- Job: foot of a table-top breathing trainer. It carries a clear body with three upright tubes, closes their open ends and keeps a loose ball in each.
- Datum: the tubes' end faces, z = 0; x = 0 at the middle tube.
- Tubes: at x = -34, 0 and 34; 29 mm outside, 26.5 mm inside, narrowing to 26.2 at z = 13. Front and back windows, 17 mm wide, run from z = 9 to 13.5 and must stay open to air.
- Balls: 24, 24 and 23 mm, resting with centres at z = 16.5, 16.5 and 14.5 as drawn. Each is welded from two halves, drawn with 0.2 mm of stock on each rim; once that has melted away, the ball rests 0.2 mm lower.
- A 1.6 mm web left of the first tube reaches down to z = 10. The body must fit one way only.
- Gate scars on the end faces at x = -20.1 and -13.9.
- Holds against 80 N; released only with a tool.
- The unit weighs 107 g and mustn't tip under 1 N at z = 16.5.
- Front: flat field for a 44 x 14 mm label.
- Footprint within 155 x 75 mm. 200,000 a year.

The base has to locate three tubes, let air in and never let a ball out. It is one straight-pull ABS moulding; ABS takes the strain of a snap fit.

Each seat is a 26.1 mm ring inside the tube's foot, notched at the windows. At the back a 7 mm arm, freed by two slits, carries a hook that catches 0.6 mm over the window's sill. The arm is 1.25 mm thick but follows the ring's curve, so its inner corners lie 1.0 mm from the neutral axis and its outer face 0.78 mm. It bends with 3 x 1.0 x 0.62 / 9.1² = 2.2% strain in compression at the corners and 1.8% in tension at the outer face, which ABS takes in a single assembly. A slot below each hook lets the core form its ledge.

Crossed ribs carry the balls at their set heights. Cheeks flank the tubes, and a 2 mm slot in the first one takes the web, so the body can't be reversed. Shallow pockets clear the gate scars.

The plate is 135 x 66 x 8 mm, hollow, with 2 mm walls and 1.3 mm ribs. Tipping takes 1.05 N x 33 / 24.5 = 1.4 N. The front slopes at 18° to show the label.

CAD program (FreeCAD, mm):

```python
"""Base. Here z = 0 is the floor, so the tubes' end faces, the brief's datum, stand at z = 8. The front faces -Y."""

import FreeCAD as App
import Part
from FreeCAD import Vector
from math import atan2, degrees, radians, tan

WALL = 1.6
DRAFT = 1
FIT_DRAFT = 0.7  # seats and sockets taper alike, about 1:40 on diameter
PITCH = 34
TUBE_X = (-PITCH, 0, PITCH)
TUBE_D = 29
SOCKET_D = 26.5  # takes the base's seat
WINDOW_W = 17
WINDOW_Z = 17
KEY_Z = 18  # the web left of the first tube runs down into a slot in the first cheek, so the base fits one way only
GATE_X = ((SOCKET_D + TUBE_D) / 4 - PITCH, -(SOCKET_D + TUBE_D) / 4)  # under the first two feet
BASE_L, BASE_W, BASE_R, BASE_H, BASE_WALL = 135, 66, 25, 8, 2
RIM_H, SLOPE_W, CREST_R = 2.5, 17, 8
SLOPE = degrees(atan2(BASE_H - RIM_H, SLOPE_W))
SEAT_Z, SEAT_H, SEAT_WALL, SEAT_LEAD_IN = 21, 12.5, 1.5, 0.5
CHEEK_W, SEAT_PLAY = 19, 0.2  # play on each side of a tube's wall
HOOK_D, HOOK_W, HOOK_LEAD, HOOK_PLAY = 27.6, 5.5, 20, 0.1  # a square hook in each back window catches by 0.6; about 20 N puts the base on
ARM_W, SLIT_W = 7, 1.2  # each hook's arm is slit from its seat
SLOT_D, SLOT_Y, SLOT_W = 25.4, 14.4, 6.2  # under each hook
POCKET = (1.2, 3.6, 0.8)  # room for the body's gate scars
REST_L = 12  # crossed ribs that carry each ball
BASE_RIB_T, BASE_RIB_Z = 1.3, 0.3  # ribs under the base
BALL_D, BALL_Z = (24, 24, 23), (24.5, 24.5, 22.5)
MELT = 0.2  # stock on each rim that the hot plate melts away
SEAM = 71  # turns the seam of each cone into a slit, so that it splits no face
UP = Vector(0, 0, 1)


def post(place, d, length, draft):
    """A round post or hole that starts at place with diameter d and narrows by its draft."""
    cone = Part.makeCone(d / 2, d / 2 - length * tan(radians(draft)), length, Vector(*place))
    cone.rotate(Vector(*place), UP, SEAM)
    return cone


def block(place, length, width, height, draft):
    """A rectangular block or hole, centred on place, that rises from it and narrows by its draft."""
    x, y = length / 2, width / 2
    inset = height * tan(radians(draft))
    wedge = Part.makeWedge(
        -x, 0, -y, -y + inset, -x + inset,
        x, height, y, y - inset, x - inset,
    )
    wedge.rotate(Vector(0, 0, 0), Vector(1, 0, 0), 90)
    wedge.translate(Vector(*place))
    return wedge


def top_edges(shape):
    """The edges of the highest face."""
    return max(shape.Faces, key=lambda face: face.CenterOfMass.z).Edges


def dome(inset):
    """The base's outer shape, or with inset the room under it."""
    x, y = BASE_L / 2 - BASE_R, BASE_W / 2 - BASE_R
    centres = (Vector(x, y, 0), Vector(-x, y, 0), Vector(-x, -y, 0), Vector(x, -y, 0))
    arcs = [
        Part.makeCircle(BASE_R - inset, centre, UP, 90 * i, 90 * i + 90)
        for i, centre in enumerate(centres)
    ]
    outline = []
    for arc, following in zip(arcs, arcs[1:] + arcs[:1]):
        start = arc.valueAt(arc.LastParameter)
        end = following.valueAt(following.FirstParameter)
        outline += [arc, Part.makeLine(start, end)]
    solid = Part.Face(Part.Wire(outline)).extrude(Vector(0, 0, BASE_H - inset))
    solid = solid.makeChamfer(
        (SLOPE_W - inset) * tan(radians(SLOPE)), SLOPE_W - inset, top_edges(solid)
    )
    return solid.makeFillet(CREST_R - inset, top_edges(solid))


def hook_slots():
    """Slots under the hooks, through which the mould forms their ledges."""
    slot = block((0, SLOT_Y / 2, 0), SLOT_W, SLOT_Y, WINDOW_Z + HOOK_PLAY, FIT_DRAFT)
    slot = slot.cut(post((0, 0, 0), SLOT_D, SEAT_Z, -FIT_DRAFT))
    return [slot.translated(Vector(x, 0, 0)) for x in TUBE_X]


def seat():
    """The ring in a tube's foot, notched at the windows. Its hook lets go only if it is pressed in with a tool."""
    ring = post((0, 0, BASE_H), SOCKET_D - 2 * SEAT_PLAY, SEAT_H, FIT_DRAFT)
    ring = ring.makeChamfer(SEAT_LEAD_IN, top_edges(ring))
    notches = block((0, 0, WINDOW_Z), WINDOW_W, TUBE_D, SEAT_H, -DRAFT)
    ring = ring.cut(notches)
    for x in (-(ARM_W + SLIT_W) / 2, (ARM_W + SLIT_W) / 2):
        ring = ring.cut(block((x, TUBE_D / 2, BASE_H), SLIT_W, TUBE_D, SEAT_H, -FIT_DRAFT))
    hook = block((0, TUBE_D / 2, WINDOW_Z), HOOK_W, TUBE_D, SEAT_H, DRAFT).common(
        post((0, 0, WINDOW_Z), HOOK_D, BASE_H + SEAT_H - WINDOW_Z, HOOK_LEAD)
    )
    bore = post((0, 0, BASE_H), SOCKET_D - 2 * (SEAT_PLAY + SEAT_WALL), SEAT_H, -FIT_DRAFT)
    return ring.fuse(hook).cut(bore)


room = dome(BASE_WALL)
room = room.cut(block((0, 0, BASE_RIB_Z), BASE_L, BASE_RIB_T, BASE_H, -FIT_DRAFT))
for i in range(4):
    x = (i - 1.5) * PITCH
    room = room.cut(block((x, 0, BASE_RIB_Z), BASE_RIB_T, BASE_W, BASE_H, -FIT_DRAFT))
base = dome(0).cut(room)

foot_seat = seat()
for x in TUBE_X:
    base = base.fuse(foot_seat.translated(Vector(x, 0, 0)))
for slot in hook_slots():
    base = base.cut(slot)

cheek_place, cheek_h = (0, 0, BASE_H - 1), SEAT_Z - BASE_H + 1
cheeks = (
    post(cheek_place, TUBE_D + 2 * (SEAT_PLAY + SEAT_WALL), cheek_h, FIT_DRAFT)
    .cut(post(cheek_place, TUBE_D + 2 * SEAT_PLAY, cheek_h, -FIT_DRAFT))
    .common(block(cheek_place, 2 * PITCH, CHEEK_W, cheek_h, FIT_DRAFT))
)
for x, d, z in zip(TUBE_X, BALL_D, BALL_Z):
    # Cheeks on both sides of the tube's foot
    base = base.fuse(cheeks.translated(Vector(x, 0, 0)))
    # Rest for the ball
    rest_z = z - d / 2 - MELT
    spread = 2 * (rest_z - BASE_H) * tan(radians(DRAFT))
    for angle in (45, 135):
        rest = block((x, 0, BASE_H), REST_L + spread, BASE_RIB_T + spread, rest_z - BASE_H, DRAFT)
        rest.rotate(Vector(x, 0, 0), UP, angle)
        base = base.fuse(rest)

# Slot for the body's key, and pockets under its gates
key_slot = block(
    (-PITCH - TUBE_D / 2 - SEAT_WALL, 0, KEY_Z - SEAT_PLAY),
    2 * SEAT_WALL,
    WALL + 2 * SEAT_PLAY,
    SEAT_H,
    -DRAFT,
)
base = base.cut(key_slot)
for x in GATE_X:
    corner = Vector(x - POCKET[0] / 2, -POCKET[1] / 2, BASE_H - POCKET[2])
    base = base.cut(Part.makeBox(*POCKET, corner))

result = base.removeSplitter()
Part.show(result)
```
